Two hinged levers close the rear of a data jack and press its wiring cap home; this is the upper one, 1,000,000 a year, V-0. From its hinge axis: the housing offers a 1.6 mm bore for 5.1 mm to each side of the middle and 2.0 mm bores beyond, in a lip 13.2 mm wide that ends 2.7 mm rearward. The bores are open in front, where a flange 1.0 to 2.1 mm ahead shuts them; its top is 0.4 mm above the axis and stops the lever at 90 degrees open. The polycarbonate cap, 13.8 mm wide, ends with its back 12.7 mm rearward and resists over the last 2 mm with up to 103 N per lever; fingers give 80 N at most. The lower lever hinges 17.3 mm below and meets this one 9.1 mm down, with tongues 0.45 mm thick and 0.5 mm high. Its two arms, 18.1 to 19.25 mm rearward and 9.4 mm apart, have windows 1.6 mm wide, 6.45 mm off the middle, with top edges 2.4 mm down. Its inner blocks have backs that slant 32 degrees from 13.7 mm rearward. A 5.5 to 7 mm cable leaves 8.65 mm down and is tied with a 2.5 mm tie. Jacks sit at 18 mm pitch.

With 103 N acting 8.1 mm from the hinge, a finger at the end of the flat top, 15.2 mm back, needs 103 x 8.1 / 15.2 = 55 N before friction. The corner that presses the cap also slides down its back, 12.7 mm behind the hinge. Dry polycarbonate on polycarbonate, at a coefficient of about 0.4, adds 103 x 0.4 x 12.7 / 15.2 = 34 N, and the 89 N would be 9 N too much. So I mould it in a PTFE-lubricated V-0 polycarbonate with at most 0.2 against the cap, which makes it 72 N, inside the 80 N. It is 16.4 mm wide, with 1.08 mm side walls.

A block in each rear corner has its front face 12.7 mm behind the hinge. Its lower corner is 15.1 mm from the axis, so as the wing closes it can drive the cap up to 2.4 mm. Windows from above core the blocks, to keep their walls even. The hinge is a 1.4 mm bar with 1.8 mm journals.

Two catches stand 0.9 mm out at the rear, ramped underneath, and enter the lower lever's windows. Teeth reach down behind that lever's slanted blocks and stop the closed pair from rocking. The rim has a rebate for its tongues.

The cable gets a part-round saddle, 9 mm wide to pass between the arms, with an end flange that keeps the tie on. Three ribs cross the top.

The part in FreeCAD (millimetres):

```python
"""Upper wing."""

import FreeCAD as App
import Part
from FreeCAD import Vector
from math import radians, tan

DRAFT, PLAY = 0.6, 0.1
REAR = 13.4
EDGE_R = 0.3
FLANGE_Z = 9.05
PIVOT_Y = 14.4
PIVOT_Z = 8.65
BAR_D, JOURNAL_R, JOURNAL_X, HEEL_X, EAR_X = 1.4, 0.9, 5.3, 6.7, 7.45
WING_W, WING_L, WING_TOP, WING_WALL, PLATE_T, PLATE_Y = 16.4, 18.0, 2.0, 1.08, 1.2, 3.0
UPPER_RIM = -9.1
RIM_END = 15.7
TONGUE_H = 0.5
TONGUE_T = 0.45
EAR_Z, EAR_TOP, EAR_END = 0.5, 2.2, 3.9
WING_NOSE = [(1.3, -6.3), (REAR - PIVOT_Y, -5.1), (-0.7, EAR_Z), (2.0, EAR_TOP), (EAR_END - 0.3, EAR_TOP), (EAR_END, WING_TOP)]
CAM_Y, CAM_X, CAM_Z, CAM_LAND = 12.7, 3.55, -8.1, 1.0
TOOTH_X, TOOTH_H, TOOTH_BACK, TOOTH_SLANT = 6.1, 2.1, 15.1, 32
WINDOW_X, WINDOW_Y, WINDOW_W, WINDOW_L, WINDOW_DEPTH = 5.85, 15.5, 2.4, 2.6, 6.6
RIBS_Y, RIB_PITCH, RIB_L, RIB_R = 8.4, 2.0, 12.8, 0.3
CABLE_R, COLLAR_R, COLLAR_END, COLLAR_Z, RING_R, RING_L = 4.2, 5.4, 23.4, -5.7, 5.75, 1.0
CATCH_X, CATCH_W, CATCH_H, CATCH_OUT, CATCH_TOP = 6.45, 1.2, 1.9, 0.9, -2.55
UPPER_REAR = [(15.2, WING_TOP), (WING_L - 0.1, -1.2), (WING_L, COLLAR_Z), (17.3, -7.45), (RIM_END, UPPER_RIM)]  # its corner is eased to pass the latch arms
ARM_TIP = -17.1


def both_sides(half):
    """A symmetric outline from its right half."""
    return half + [(-a, b) for a, b in reversed(half)]


def lean(height):
    return height * tan(radians(DRAFT))


def polygon_face(points):
    return Part.Face(Part.makePolygon(points + points[:1]))


def prism(outline, width, x=0):
    """Extrudes a side view (y, z) to a width, about x."""
    return polygon_face([Vector(x - width / 2, y, z) for y, z in outline]).extrude(Vector(width, 0, 0))


def front_prism(outline, y0, y1):
    """Extrudes a front view (x, z) from y0 to y1."""
    return polygon_face([Vector(x, y0, z) for x, z in outline]).extrude(Vector(0, y1 - y0, 0))


def pair(outline, x0, x1):
    """Extrudes a side view (y, z) from x0 to x1, on both sides."""
    middle = (x0 + x1) / 2
    return [prism(outline, x1 - x0, -middle), prism(outline, x1 - x0, middle)]


def block_back(z):
    """The point at height z on the slanted back of a wing's block."""
    return CAM_Y + CAM_LAND + (z - CAM_Z) * tan(radians(TOOTH_SLANT)), z


def wing_shell(rear):
    """What both wings share; rear is the side view from the top down to the rim."""
    half, inner, back, under, rim = WING_W / 2, WING_W / 2 - WING_WALL, WING_L - PLATE_T, WING_TOP - PLATE_T, rear[-1][1]
    front, above, heel = -3, 3, FLANGE_Z - PIVOT_Z
    draft = lean(under - CAM_Z)

    # The hollow leaves a block in each rear corner, which drives the cap home
    block = front_prism([(CAM_X, CAM_Z), (half, CAM_Z), (half, under), (CAM_X - draft, under)], CAM_Y, WING_L).multiFuse([
        prism([(CAM_Y, CAM_Z), (WING_L, CAM_Z), (WING_L, under), (CAM_Y - draft, under)], half - CAM_X, (half + CAM_X) / 2),
        # The draft rounds the block's free corner towards the top
        Part.makeCone(0, draft, under - CAM_Z, Vector(CAM_X, CAM_Y, CAM_Z), Vector(0, 0, 1), 90)
        .rotated(Vector(CAM_X, CAM_Y, CAM_Z), Vector(0, 0, 1), 180),
    ])
    hollow = (
        prism([(front, CAM_Z), (back, CAM_Z), (back - draft, under), (front, under)], WING_W)
        .common(prism([(front, CAM_Z), (back, CAM_Z), (back, under - 2.6), (back - 2.2, under), (front, under)], WING_W))
        .common(front_prism(both_sides([(inner, CAM_Z), (inner - draft, under)]), front, back))
        .cut([block, block.mirror(Vector(0, 0, 0), Vector(1, 0, 0))])
    )
    hollows = [
        hollow,
        prism([(front, ARM_TIP), (back, ARM_TIP), (back, CAM_Z + TOOTH_H), block_back(CAM_Z + TOOTH_H - 0.6),
               block_back(CAM_Z), (front, CAM_Z)], 2 * inner),
        prism([(front, EAR_Z), (PLATE_Y, EAR_Z), (PLATE_Y, WING_TOP), (EAR_END, WING_TOP),
               (EAR_END, above), (front, above)], 2 * EAR_X),
    ]
    waist = front_prism(
        both_sides([(half - lean(rim - ARM_TIP), ARM_TIP), (half, rim), (half - lean(above - rim), above)]),
        front, front + COLLAR_END,
    )

    # Windows that core the blocks
    floor, narrowing = WING_TOP - WINDOW_DEPTH, lean(WINDOW_DEPTH)
    side_view = both_sides([(WINDOW_L / 2 - narrowing, floor), (WINDOW_L / 2, WING_TOP)])
    front_view = both_sides([(WINDOW_W / 2 - narrowing, floor), (WINDOW_W / 2, WING_TOP)])
    windows = [
        prism([(WINDOW_Y + a, z) for a, z in side_view], WINDOW_W, x)
        .common(front_prism([(x + a, z) for a, z in front_view], WINDOW_Y - WINDOW_L / 2, WINDOW_Y + WINDOW_L / 2))
        for x in (-WINDOW_X, WINDOW_X)
    ]
    wing = (
        prism([(WING_NOSE[0][0] + 0.1, rim), *WING_NOSE, *rear], WING_W)
        .common(waist)
        .cut(hollows)
        .cut(windows)
    )

    # Heels that back the journals and land on the flange when the wing is wide open, and the hinge bar with a journal at each end
    wing = wing.multiFuse(pair([(0, -JOURNAL_R), (PLATE_Y, -JOURNAL_R), (PLATE_Y, WING_TOP), (heel, WING_TOP), (heel, 0), (0, 0)], HEEL_X, EAR_X))
    wing = wing.fuse(Part.makeCylinder(BAR_D / 2, 2 * JOURNAL_X, Vector(-JOURNAL_X, 0, 0), Vector(1, 0, 0)))
    for side in (-1, 1):
        journal = Part.makeCylinder(JOURNAL_R, half - EDGE_R - JOURNAL_X, Vector(side * JOURNAL_X, 0, 0), Vector(side, 0, 0))
        wing = wing.fuse(journal)
    return wing.removeSplitter()


def grip_rib(y):
    """A rib with round ends and an eased top, across the wing at y."""
    x = RIB_L / 2 - RIB_R
    outline = Part.Wire([
        Part.LineSegment(Vector(-x, y - RIB_R, WING_TOP), Vector(x, y - RIB_R, WING_TOP)).toShape(),
        Part.Arc(Vector(x, y - RIB_R, WING_TOP), Vector(x + RIB_R, y, WING_TOP), Vector(x, y + RIB_R, WING_TOP)).toShape(),
        Part.LineSegment(Vector(x, y + RIB_R, WING_TOP), Vector(-x, y + RIB_R, WING_TOP)).toShape(),
        Part.Arc(Vector(-x, y + RIB_R, WING_TOP), Vector(-x - RIB_R, y, WING_TOP), Vector(-x, y - RIB_R, WING_TOP)).toShape(),
    ])
    rib = Part.Face(outline).extrude(Vector(0, 0, RIB_R))
    top_edges = [edge for edge in rib.Edges if edge.BoundBox.ZMin > WING_TOP + RIB_R / 2]
    return rib.makeFillet(RIB_R - 0.1, top_edges)


shell = wing_shell(UPPER_REAR)

# Grip ribs
ribs = [grip_rib(RIBS_Y + i * RIB_PITCH) for i in (-1, 0, 1)]

# Part-round collar for a cable of up to 7 and a cable tie of 2.5
collar_outline = [(0, WING_L - 0.1), (COLLAR_R, WING_L - 0.1), (COLLAR_R, COLLAR_END - RING_L), (RING_R, COLLAR_END - RING_L),
                  (RING_R, COLLAR_END), (0, COLLAR_END)]
collar = polygon_face([Vector(x, y, -PIVOT_Z) for x, y in collar_outline]).revolve(
    Vector(0, 0, -PIVOT_Z), Vector(0, -1, 0), 180
)
cable = Part.makeCylinder(CABLE_R, COLLAR_END - RIM_END, Vector(0, RIM_END, -PIVOT_Z), Vector(0, 1, 0))
p = (
    shell.multiFuse(ribs)
    .fuse(collar)
    .cut(prism([(COLLAR_END, UPPER_RIM), (COLLAR_END, COLLAR_Z), *UPPER_REAR[2:]], WING_W))
    .cut(cable)
    .removeSplitter()
)

# Catches for the lower wing's arms, ramped underneath, and the rebate for its tongues
catch = [(WING_L - 0.2, CATCH_TOP), (WING_L + CATCH_OUT, CATCH_TOP), (WING_L + CATCH_OUT, CATCH_TOP - 0.4),
         (WING_L - 0.2, CATCH_TOP - CATCH_H)]
p = p.multiFuse(pair(catch, CATCH_X - CATCH_W / 2, CATCH_X + CATCH_W / 2))
rebate_w = WING_W - 2 * (WING_WALL - TONGUE_T - 2 * PLAY)
rebate = Part.makeBox(rebate_w, RIM_END, TONGUE_H + PLAY, Vector(-rebate_w / 2, 0, UPPER_RIM))
p = p.cut(rebate)

# Teeth behind the lower wing's blocks keep the shut wings from rocking, so that the arms keep 0.5 of their 0.7 on the catches
root, tip = [(block_back(-2 * PIVOT_Z - z)[0] + PLAY, z) for z in (CAM_Z, CAM_Z - TOOTH_H)]
p = p.multiFuse(pair([root, tip, (TOOTH_BACK, tip[1]), (TOOTH_BACK + 0.1, CAM_Z + TOOTH_H), (root[0], CAM_Z + TOOTH_H)], CAM_X, TOOTH_X))

result = p.removeSplitter()
Part.show(result)
```
